- Closes an air port against dirt during shipping and storage. The user pulls it out by hand, without a tool, and throws it away.
- Port: M5 × 0.8 thread, 6 mm deep, core 4.2 mm, mouth opened to 5.2 mm, in a flat face.
- It must go in with a straight push and leave nothing behind in the thread.
- A second port lies 11.5 mm away. The nearest nut's axis is 14 mm away, with corners reaching 4.6 mm.
- No pressure.
- Two per unit, 6,000 a year.

A straight push into a thread needs something soft that gives way to the crests. A thermoplastic elastomer does that, and injection moulding makes it in one shot.

The stem is 4.2 mm, the size of the thread's core, so it slides in. Eight ribs, 0.8 mm wide, stand out to 5.08 mm, and the thread bites into them. They taper over the last 1.5 mm to start the plug easily. The stem is 3 mm long, half the thread's depth, which keeps the pull light.

A 6.4 mm flange, 0.8 mm thick, covers the 5.2 mm mouth. On one side it runs out into a tab that ends 5.5 mm from the axis and gives the fingers a hold. The stem is hollow from above, so its wall is also 0.8 mm and it can give inward.

The part in CadQuery (millimetres):

```python
"""Port plug."""

import math
import cadquery as cq

EDGE = 0.3
DRAFT = 1
PORT_D = 4.2  # M5 x 0.8 air port, threaded from the face that the fitting's gasket seals on
PLUG_R = 3.2
PLUG_FLANGE = 0.8
PLUG_TAB_REACH = 5.5
PLUG_TAB_WIDTH = 2.2
PLUG_HOLLOW_R = 1.3
PLUG_RIBS = 8
PLUG_RIB_R = 2.54
PLUG_RIB_WIDTH = 0.8
PLUG_LEAD = 1.5
PLUG_LENGTH = 3


def half_section(*points):
    """A closed outline of (radius, z) points, to be revolved about Z."""
    return cq.Workplane("XZ").polyline(points).close()


# The crests of the port's thread bite into soft ribs
stem = (
    cq.Workplane("XY")
    .circle(PORT_D / 2)
    .extrude(-PLUG_LENGTH)
    .polarArray(PORT_D / 2, 0, 360, PLUG_RIBS)
    .rect(2 * PLUG_RIB_WIDTH, PLUG_RIB_WIDTH)
    .extrude(-PLUG_LENGTH)
    .intersect(
        half_section((0, 0), (PLUG_RIB_R, 0), (PLUG_RIB_R, PLUG_LEAD - PLUG_LENGTH), (PORT_D / 2 - EDGE / 2, -PLUG_LENGTH), (0, -PLUG_LENGTH))
        .revolve(360, (0, 0, 0), (0, 1, 0))
    )
)
hollow = half_section(
    (0, PLUG_FLANGE),
    (PLUG_HOLLOW_R, PLUG_FLANGE),
    (PLUG_HOLLOW_R - PLUG_LENGTH * math.tan(math.radians(DRAFT)), PLUG_FLANGE - PLUG_LENGTH),
    (0, PLUG_FLANGE - PLUG_LENGTH),
).revolve(360, (0, 0, 0), (0, 1, 0))
plug = (
    cq.Workplane("XY")
    .circle(PLUG_R)
    .extrude(PLUG_FLANGE)
    .pushPoints([(PLUG_TAB_REACH / 2, 0)])
    .slot2D(PLUG_TAB_REACH, PLUG_TAB_WIDTH)
    .extrude(PLUG_FLANGE)
    .union(stem)
    .cut(hollow)
)

result = plug
```
